- Covers the body side of a robot's left arm and leaves room for a tray.
- Datum: the robot's middle plane, its shoulder line and the floor. The mating half shell starts 198 left.
- A 31.75 mm tube comes out of the torso at 1,085 high. From 128 left it bends down on a 70 mm radius to hang at 198. This cover is pushed on sideways along it.
- The torso's side opening is 39 mm to front and rear at 1,060 high, where the torso is 172 wide to the side.
- A tray seat lies at 816 high from 135 ahead to the cuff at 318, with a bond of 0.15 below it. Nothing of this cover may stand above it.
- Ribs inside, bedded in paste, hold the shell to the tube.
- Food may be spilled on it.
- Yearly need: 120.

This half needs two openings, and both can be routed after forming. I form it in ABS with a 3 mm wall over a one-sided tool and draw it toward the body, with 2 degrees of draft at the parting.

The window for the tube is 40 mm wide and 50 high, centred at 1,079, 6 mm below the tube's straight part. Where the tube passes the wall it has already begun to bend down, so the room is needed below. Above the straight part 3 mm remain, enough to slide the cover on.

From 135 mm ahead to the cuff, everything above 815.85 is cut away. That edge is sealed to the seat by 0.15 mm of paste, and the seat closes the cut against spills.

At the shoulder the section is nearly round and reaches 47 mm inward, so it narrows enough to enter the torso's opening. Paint follows the routing.

The part in build123d (millimetres):

```python
"""Left arm inner."""

import functools
import math
from bisect import bisect
from itertools import accumulate
from build123d import *

ARM_WALL = 3
DRAFT = 0.035  # the slope of shoulders, flanks and arms away from the parting
SEAM = 0.09  # each half shell stops so far short of its parting, for glue or for play
BOND = 0.15  # the bed of paste between this cover and the tray's seat, at its thinnest
ARM_X, CUFF_Y = 198, -318
ARM_ROWS = [(0, 1142, 0, 0.5, 0.5, 1, 1, 2), (0, 1138, 0, 28, 14, 18, 18, 2), (0, 1126, 0, 41, 28, 32, 32, 2), (0, 1102, 0, 46, 43, 43, 43, 2), (0, 1060, 0, 47, 48, 47, 47, 2),
            (0, 1000, 0, 47, 46, 46, 46, 2), (0, 925, 0, 46, 41, 43, 43, 2), (-2, 872, 4, 50, 44, 46, 46, 2), (-8, 834, 18, 54, 48, 52, 50, 2),
            (-28, 806, 40, 54, 50, 57, 54, 2.2), (-66, 797, 64, 53, 51, 49, 56, 2.5), (-122, 796, 90, 52, 52, 44, 52, 3), (-200, 797, 90, 52, 55, 43, 52, 3.2),
            (CUFF_Y, 798, 90, 51, 59, 42, 54, 3.2)]
CORE_WINDOW, CORE_WINDOW_Z = (40, 50, 15), 1079  # the core enters the arm here
REBATE_Y, REST_Z = (-404, -135), 816  # the tray lies sunk in forearms and hands
REBATE_Z = REST_Z - BOND
TRAY = (430, 290, 20)
UP = (0, 0, 1)


def eased(rows, steps, measure):
    """Rows on smooth curves that pass through the given ones and never overshoot them, so many to each span."""
    spans = [math.dist([a[k] for k in measure], [b[k] for k in measure]) for a, b in zip(rows, rows[1:])]
    rates = [[(v - u) / h for u, v in zip(a, b)] for a, b, h in zip(rows, rows[1:], spans)]
    slopes = [rates[0], *([2 * p * q / (p + q) if p * q > 0 else 0 for p, q in zip(a, b)] for a, b in zip(rates, rates[1:])), rates[-1]]
    return [[(1 + 2 * t) * (1 - t) ** 2 * a + t * (1 - t) ** 2 * h * p + t * t * (3 - 2 * t) * b + t * t * (t - 1) * h * q for a, b, p, q in zip(rows[k], rows[k + 1], slopes[k], slopes[k + 1])]
            for k, h in enumerate(spans) for t in (i / steps for i in range(steps))] + [list(rows[-1])]


def evenly(arches, step):
    """Arches at even steps: a loft through uneven sections bulges."""
    run = [0, *accumulate(sum((q - p).length for p, q in zip(a, b)) / len(a) for a, b in zip(arches, arches[1:]))]
    count = round(run[-1] / step)
    spots = [run[-1] * k / count for k in range(count + 1)]
    spans = [min(bisect(run, s), len(run) - 1) for s in spots]
    return [[p + (q - p) * ((s - run[i - 1]) / (run[i] - run[i - 1])) for p, q in zip(arches[i - 1], arches[i])] for s, i in zip(spots, spans)]


def half_oval(count, fullness):
    """Points across half a unit oval, from 1 to -1. Its fullness at each angle is 2 for a circle, 4 for nearly a square."""
    ways = [(math.cos(math.pi * k / count), math.sin(math.pi * k / count)) for k in range(count + 1)]
    return [(c * r, s * r) for c, s in ways for r in [(abs(c) ** fullness(c) + abs(s) ** fullness(c)) ** (-1 / fullness(c))]]


def head_way(angle):
    """The direction so many degrees forward from straight up."""
    return Vector(0, -math.sin(math.radians(angle)), math.cos(math.radians(angle)))


def arm_oval(row, side, depth=0):
    """Half a section of the arm, so far under its skin: outward and forward of its centre."""
    inward, outward, front, back, n = row[3:]
    reach = (outward if side > 0 else inward) - depth
    return [(side * (SEAM + v * reach), u * ((front if u > 0 else back) - depth - DRAFT * v * (1 - v) * reach)) for u, v in half_oval(16, lambda c: n if c > 0 else 2)]


def arm_arches(side):
    """Sections of the outer (side 1) or inner (-1) half of the left arm, from the shoulder to the cuff."""
    return [[Vector(ARM_X + u, row[0], row[1]) + head_way(90 - row[2]) * v for u, v in arm_oval(row, side)][::-side] for row in eased(ARM_ROWS, 16, (0, 1, 4))]


def sunk(arches, depth, pull):
    """The same arches, so far under the skin. The first and the last stay in their planes."""
    out = []
    for k, arch in enumerate(arches):
        before, after = arches[max(k - 1, 0)], arches[min(k + 1, len(arches) - 1)]
        along = [pull, *(b - a for a, b in zip(arch, arch[2:])), -pull]
        normals = [t.cross(b - a).normalized() for t, a, b in zip(along, before, after)]
        if k in (0, len(arches) - 1):
            square = (arch[len(arch) // 2] - arch[0]).cross(arch[-1] - arch[0])
            if (arch[-1] - arch[0]).length < 5:  # a closed top
                normals = [Vector(UP)] * len(arch)
            else:
                flat = [n - square * (n.dot(square) / square.dot(square)) for n in normals]
                normals = [n / n.dot(n) for n in flat]
        out.append([p - n * depth for p, n in zip(arch, normals)])
    return out


def lofted(arches, pull):
    """A face through arches that leave their parting along the pull. Close sections at each end hold it straight there."""
    between = lambda a, b: [[p + (q - p) * (k / 9) for p, q in zip(a, b)] for k in range(1, 9)]
    arches = [arches[0], *between(*arches[:2]), *arches[1:-1], *between(*arches[-2:]), arches[-1]]
    curves = [Edge.make_spline(a, [pull * (a[1] - a[0]).dot(pull), pull * (a[-1] - a[-2]).dot(pull)], parameters=list(range(len(a))), scale=False) for a in arches]
    return Shell.make_loft([Wire([c]) for c in curves]).face()


def skin(arches, pull, depth):
    """The smooth face so far under the skin, and its four edges: at the first arch, along one rim, at the last arch, along the other rim."""
    pull = Vector(pull)
    arches = sunk(evenly(arches, 4.5), depth, pull)
    face = Face.make_surface_from_array_of_points(arches, tol=0.02, min_deg=3) if pull.X else lofted(arches, pull)  # an arm turns a corner, and is faired through its points
    k, i = len(arches) // 2, len(arches[0]) // 2
    return face, [min(face.edges(), key=lambda e: e.distance_to(p)) for p in (arches[0][i], arches[k][0], arches[-1][i], arches[k][-1])]


def closed(faces):
    solid = Solid(Shell(faces))
    return solid.fix() if solid.volume < 0 else solid


def half_shell(arches, pull, outer, inner):
    """The wall between two depths under the skin."""
    (show, edges), (back, others) = skin(arches, pull, outer), skin(arches, pull, inner)
    return closed([show, back, *(Face.make_surface_from_curves(a, b) for a, b in zip(edges, others))])


def core_window():
    with BuildSketch() as window:
        with Locations((0, CORE_WINDOW_Z)):
            RectangleRounded(*CORE_WINDOW)
    return window.sketch


@functools.cache
def make_left_arm_inner():
    with BuildPart() as inner:
        add(half_shell(arm_arches(-1), (-1, 0, 0), 0, ARM_WALL))
        extrude(Plane.YZ * core_window(), amount=2 * ARM_X, mode=Mode.SUBTRACT)
        with Locations((ARM_X, REBATE_Y[1], REBATE_Z)):  # rebate for the tray
            Box(ARM_X, -CUFF_Y, 2 * TRAY[2], align=(Align.CENTER, Align.MAX, Align.MIN), mode=Mode.SUBTRACT)
    return inner.part


result = make_left_arm_inner()
```
